- Job: the rim of a buoy's ABS lower hull. It joins hull, deck and removable upper shell.
- Datum: the seal's ledge, z = 0, on the hull's axis.
- Hull: lip 3.5 mm thick, 395 mm mean diameter, top at z = -13, free for 12.5 mm below. Permanent, watertight joint.
- Upper shell: spigot 425 mm across, 5 mm high, ending at z = 0; 24 x M5 on a 444 mm circle. Seal: O-ring 415 x 4.
- Deck: 390 x 5 mm, top at z = 0, six M4 screws on a 376 mm circle.
- Relief valve: M12 x 1.5, stud 10 mm, entering from below at radius 214, 172.5°; needs hull air.
- A reed switch, 10 x 24 x 6 mm, sits underneath at radius 185.
- Parts 200 mm across are lowered through it.
- Outside at most 480 mm.
- Load: the 3 kg shell at 45 m/s², 135 N, and under it the hull's air at up to 0.1 bar, where the relief valve opens, 1.4 kN. Seawater, sun. 200 a year.

The hull is ABS, so I use ABS here too: solvent cement then joins like to like. Routing from plate needs no mould and gives flat sealing faces. Bare ABS turns brittle in the sun, so the rim's outside and its exposed underside get a UV-resistant paint made for ABS. The lip's groove and the valve's port and seat are masked first: the cement must reach bare ABS, and the valve must seal on the ring itself, not on paint.

From below, a groove 3.7 mm wide and 12.1 mm deep takes the lip with 0.1 mm of cement all round. From above, a land 5 mm high carries the bolts, and its 425.4 mm bore centres the spigot with 0.2 mm a side. The seal's groove at its foot is 5.4 x 3.1 mm, which squeezes the cord 22%. Bolts stand 58 mm apart, and each takes 64 N of the load.

The deck drops into a 390.6 mm recess over a 362 mm bore, leaving a ledge 14 mm wide. Holes of 5.6 mm below it take threaded inserts.

The height of 25 mm under the ledge is shared with the valve. Its port is drilled 18 mm deep, between two bolts, and leaves 3.9 mm under the seal's groove. A 3 mm vent runs to the bore, above the lip's groove.

The part in build123d (millimetres):

```python
"""Flange ring. The ledge is z = 0."""

from build123d import *

UP = (Align.CENTER, Align.CENTER, Align.MIN)
DOWN = (Align.CENTER, Align.CENTER, Align.MAX)
M5_CLEAR = 5.5
LEAD_IN = 0.5
BOWL_H = 242
LAP_D = 395
LAP_T = 3.5
CEMENT_T = 0.1
RIM_D = 460
RIM_H, LAND_H = 25, 5  # under and over the ledge
RIM_EDGE_R = 3
DECK_Z = 255
RING_BORE = 362
BOLT_PCD, BOLT_COUNT = 444, 24
SEAL_D = 420
SEAL_GROOVE_W, SEAL_GROOVE_H = 5.4, 3.1  # face groove for a 4 mm O-ring, squeezed 22%
LAND_BORE = SEAL_D + SEAL_GROOVE_W
BOWL_GROOVE_W, BOWL_GROOVE_H = LAP_T + 2 * CEMENT_T, BOWL_H + CEMENT_T - (DECK_Z - RIM_H)
VALVE_R, VALVE_ANGLE = 214, 172.5
VALVE_D = 12
VALVE_PITCH = 1.5
VALVE_THREAD_DEPTH = 12.5
VALVE_DRILL_DEPTH = 18
VENT_D, VENT_H = 3, 16  # from the ring's bore to the port, over the bowl's groove
DECK_D = 390
DECK_T = 5
DECK_PLAY = 0.6
DECK_SCREW_PCD, DECK_SCREW_COUNT = 376, 6
M4_INSERT_D = 5.6
M4_INSERT_HOLE = 10
AT_VALVE = Rot(0, 0, VALVE_ANGLE) * Pos(VALVE_R, 0, -RIM_H)  # under the ring, x outward
DECK_SCREWS = [(p.position.X, p.position.Y) for p in PolarLocations(DECK_SCREW_PCD / 2, DECK_SCREW_COUNT)]

with BuildPart() as ring:
    with Locations((0, 0, LAND_H)):
        Cylinder(RIM_D / 2, RIM_H + LAND_H, align=DOWN)
    fillet(ring.edges().filter_by(GeomType.CIRCLE), RIM_EDGE_R)
    Cylinder(LAND_BORE / 2, LAND_H, align=UP, mode=Mode.SUBTRACT)
    chamfer(ring.faces().sort_by(Axis.Z)[-1].inner_wires()[0].edges(), LEAD_IN)
    Hole(RING_BORE / 2)
    Cylinder((DECK_D + DECK_PLAY) / 2, DECK_T, align=DOWN, mode=Mode.SUBTRACT)
    with BuildSketch():
        Circle((SEAL_D + SEAL_GROOVE_W) / 2)
        Circle((SEAL_D - SEAL_GROOVE_W) / 2, mode=Mode.SUBTRACT)
    extrude(amount=-SEAL_GROOVE_H, mode=Mode.SUBTRACT)
    with BuildSketch(Plane.XY.offset(-RIM_H)):
        Circle((LAP_D + BOWL_GROOVE_W) / 2)
        Circle((LAP_D - BOWL_GROOVE_W) / 2, mode=Mode.SUBTRACT)
    extrude(amount=BOWL_GROOVE_H, mode=Mode.SUBTRACT)
    chamfer(ring.edges(Select.LAST).group_by(Axis.Z)[0], LEAD_IN)
    with Locations(AT_VALVE):
        Cylinder(VALVE_D / 2, VALVE_THREAD_DEPTH, align=UP, mode=Mode.SUBTRACT)
        Cylinder((VALVE_D - VALVE_PITCH) / 2, VALVE_DRILL_DEPTH, align=UP, mode=Mode.SUBTRACT)
    with Locations(AT_VALVE * Pos(0, 0, VENT_H) * Rot(0, -90, 0)):
        Cylinder(VENT_D / 2, VALVE_R - RING_BORE / 2 + 1, align=UP, mode=Mode.SUBTRACT)
    with PolarLocations(BOLT_PCD / 2, BOLT_COUNT):
        Hole(M5_CLEAR / 2)
    with Locations(*[(x, y, -DECK_T) for x, y in DECK_SCREWS]):
        Cylinder(M4_INSERT_D / 2, M4_INSERT_HOLE, align=DOWN, mode=Mode.SUBTRACT)

# Finish: UV-resistant paint for ABS on the rim's outside and exposed underside; the lip's groove and the valve's port and seat stay bare
result = ring.part
```
